The pump stands inlet down on a customer's gate valve, and this flange joins the two. Heights count up from the valve's face. The valve has the ASA 6 inch pattern: 279.4 mm outside, eight 22 mm holes on a 241.3 mm circle. Its face is plain, so our side must hold the seal, a 206 x 3.5 mm O-ring, and keep it from dropping out while the pump is lowered.

Above, the 304L shell (203.2 mm outside, 200.2 mm bore) starts 6.7 mm up. That joint is permanent and must hold 10⁻⁷ mbar.

Atmosphere presses the pump down with 3.5 kN (0.1013 MPa x 34,470 mm² inside the seal). Before the relief valve opens, gas inside may push up with 0.86 kN (0.025 MPa on the same area). The pump is regularly warmed to 70 °C. We need 400 a year.

The flange must seal against a plain face while hanging over it, and join a thin shell without leaks. I cut it from 304L plate and turn it, because 304L welds cleanly to the shell.

The O-ring lies in a dovetail groove 2.7 mm deep. Its mouth is 3.2 mm wide, narrower than the 3.5 mm cord, so the ring stays in when the face points down. The squeeze is (3.5 − 2.7) / 3.5 = 23%. The groove's lips are broken by 0.2 mm to spare the ring. It has to fit on a land only 8.55 mm wide, between the chamfers of the 200.2 mm bore and the bolt holes.

A socket 203.4 mm wide and 6 mm deep locates the shell. The bores are flush, so the weld can run on the vacuum side and leave no crevice there to trap gas. The 12.7 mm thickness keeps 4 mm between the levels of groove floor and socket floor.

The part in OpenSCAD (millimetres):

```openscad
// Inlet flange.

$fn = 360;

WELD_PLAY = 0.2;
EDGE = 0.5;
LEAD_IN = 1;
INLET_RING = [206, 3.5];
GROOVE_DEPTH = 2.7;
DOVETAIL_MOUTH = 3.2;
DOVETAIL_ANGLE = 24;
DOVETAIL_LIP = 0.2;
// ASA 6 inch
FLANGE_D = 279.4;
FLANGE_T = 12.7;
FLANGE_PCD = 241.3;
FLANGE_HOLE = 22;
FLANGE_HOLES = 8;
SHELL_D = 203.2;
SHELL_T = 1.5;
WELD_SOCKET = 6;
SHELL_BORE = SHELL_D - 2 * SHELL_T;
SHELL_Z = FLANGE_T - WELD_SOCKET;
eps = 0.01;

// Outline of a face groove whose mouth is narrower than the cord; its lips are broken to spare the ring.
module dovetail(ring) {
    mean = ring[0] + ring[1];
    depth = GROOVE_DEPTH;
    mouth = DOVETAIL_MOUTH / 2;
    root = mouth + (depth - EDGE - DOVETAIL_LIP) * tan(DOVETAIL_ANGLE);
    lip = mouth + DOVETAIL_LIP;
    translate([mean / 2, 0])
        polygon([
            [lip + eps, -eps], [mouth, DOVETAIL_LIP], [root, depth - EDGE], [root, depth],
            [-root, depth], [-root, depth - EDGE], [-mouth, DOVETAIL_LIP], [-lip - eps, -eps]
        ]);
}

// Half section of the flange, with its bore, weld socket and bevelled rims.
module section() {
    outer = FLANGE_D / 2;
    inner = SHELL_BORE / 2;
    socket = (SHELL_D + WELD_PLAY) / 2;
    polygon([
        [inner + EDGE, 0], [outer - LEAD_IN, 0], [outer, LEAD_IN],
        [outer, FLANGE_T - LEAD_IN], [outer - LEAD_IN, FLANGE_T],
        [socket, FLANGE_T], [socket, SHELL_Z], [inner, SHELL_Z], [inner, EDGE]
    ]);
}

// Cutter for a through hole with both rims chamfered.
module bolt_hole() {
    r = FLANGE_HOLE / 2;
    rotate_extrude()
        polygon([
            [0, -eps], [r + EDGE + eps, -eps], [r, EDGE],
            [r, FLANGE_T - EDGE], [r + EDGE + eps, FLANGE_T + eps], [0, FLANGE_T + eps]
        ]);
}

difference() {
    rotate_extrude()
        difference() {
            section();
            dovetail(INLET_RING);
        }
    for (k = [0 : FLANGE_HOLES - 1])
        rotate([0, 0, 360 * k / FLANGE_HOLES])
            translate([FLANGE_PCD / 2, 0, 0])
                bolt_hole();
}
```
